Design the bar that carries a robot's welding torch out from its wrist foot. Take the foot's 4 mm pin as zero, with x along the bar toward the torch and height from the bar's centre line. The foot offers a slot 25.05 mm wide and 2 mm deep, its floor 12.5 mm below the centre line, with M6 threads at x = ±8; the pin stands up 8 mm. The torch's clamp lies flat against the right side of the bar, seen from the foot toward the torch, 12.5 mm from the centre line. It has M6 threads at (96, −4) and (80, +4), and 4 mm pins, 8 mm proud, at (93, +7.5) and (83, −7.5). A wall of the clamp crosses the centre line at x = 104.6, leaning 22 degrees back toward the foot at the top. A knock puts up to 22 N m on either joint, of which at most 19 N m tips it across the bar. Spatter and dust are constant, and 1,500 are needed a year.

Both joints must stay shut at 19 N m across the bar, and that sets the section more than strength does. The bar is 25 mm square, which fits the foot's slot. With 0.8 mm chamfers its seat is 23.4 mm wide; two M6 screws at 10 N m press with 16.7 kN, so it lifts only at about 65 N m. Bending stress stays under 15 MPa even across a counterbore.

It is milled from 6061-T6 flat bar, and anodised against the shop's dirt.

The torch end is mitred at 22 degrees and stops 0.5 mm short of the clamp's wall, so the side face and the pins locate it, not the wall. Counterbores 7 mm deep take the screw heads down into the bar. The pin holes are 4.02 mm and 9.5 mm deep, a slip fit that leaves room past the pins' ends. Corners of 3 mm take off the sharp ends.

CAD program (CadQuery, mm):

```python
"""Arm. X runs from the torch toward the foot, whose pin is at x = 120: the brief's x is 120 less this one.

Z is the height from the centre line, and the clamp lies against the +Y side.
"""

from math import cos, radians, sin, tan
import cadquery as cq

ARM_TILT = 22
CLEAR = {4: 4.5, 5: 5.5, 6: 6.6}
COUNTERBORE = {4: 7.5, 5: 9, 6: 10.5}


def cone(d, to, angle):
    """Length of a cone of that included angle between two diameters."""
    return (d - to) / 2 / tan(radians(angle / 2))


def point(d, to=0):
    """Length of a 118 degree drill's point between two diameters."""
    return cone(d, to, 118)


ARM_W = 25
SHOULDER_X = 25.5
ARM_DROP, ARM_EDGE, ARM_CORNER, ARM_GAP = -30, 0.8, 3, 0.5  # the arm's centre line, square to it from the clamp's top centre
ARM_SCREW = 6
ARM_SCREW_SINK = 7
ARM_SCREWS = [(24, -4), (40, 4)]
DOWEL_SLIP_D = 4.02
DOWEL_HOLE_L = 9.5
ARM_DOWELS = [(27, 7.5), (37, -7.5)]
WRIST_AT, ARM_END, FOOT_SCREWS = 120, 138, (-8, 8)  # the arm's far end


def blind_hole(d, depth):
    """A drilled hole with its point, down from the origin."""
    return (
        cq.Workplane("XZ")
        .polyline([(0, 0), (d / 2, 0), (d / 2, -depth), (0, -depth - point(d))])
        .close()
        .revolve(360, (0, 0, 0), (0, 1, 0))
    )


def arm_outline():
    """Side view: the near end is mitred to lie along the clamp's shoulder."""
    top, bottom = ((SHOULDER_X + ARM_GAP + (ARM_DROP + z) * sin(radians(ARM_TILT))) / cos(radians(ARM_TILT)) for z in (ARM_W / 2, -ARM_W / 2))
    return [(bottom, -ARM_W / 2), (ARM_END, -ARM_W / 2), (ARM_END, ARM_W / 2), (top, ARM_W / 2)]


arm = (
    cq.Workplane("XZ")
    .polyline(arm_outline())
    .close()
    .extrude(ARM_W / 2, both=True)
    .edges("|Y")
    .chamfer(ARM_CORNER)
    .faces("|Y")
    .edges()
    .chamfer(ARM_EDGE)
)

arm = (
    arm.copyWorkplane(cq.Workplane("XZ", origin=(0, -ARM_W / 2, 0)))
    .pushPoints(ARM_SCREWS)
    .cboreHole(CLEAR[ARM_SCREW], COUNTERBORE[ARM_SCREW], ARM_SCREW_SINK)
    .copyWorkplane(cq.Workplane("XY", origin=(WRIST_AT, 0, ARM_W / 2)))
    .pushPoints([(x, 0) for x in FOOT_SCREWS])
    .cboreHole(CLEAR[ARM_SCREW], COUNTERBORE[ARM_SCREW], ARM_SCREW_SINK)
)

dowel_hole = blind_hole(DOWEL_SLIP_D, DOWEL_HOLE_L)
for x, z in ARM_DOWELS:
    arm = arm.cut(dowel_hole.rotate((0, 0, 0), (1, 0, 0), -90).translate((x, ARM_W / 2, z)))
arm = arm.cut(dowel_hole.rotate((0, 0, 0), (1, 0, 0), 180).translate((WRIST_AT, 0, -ARM_W / 2)))

result = arm
```
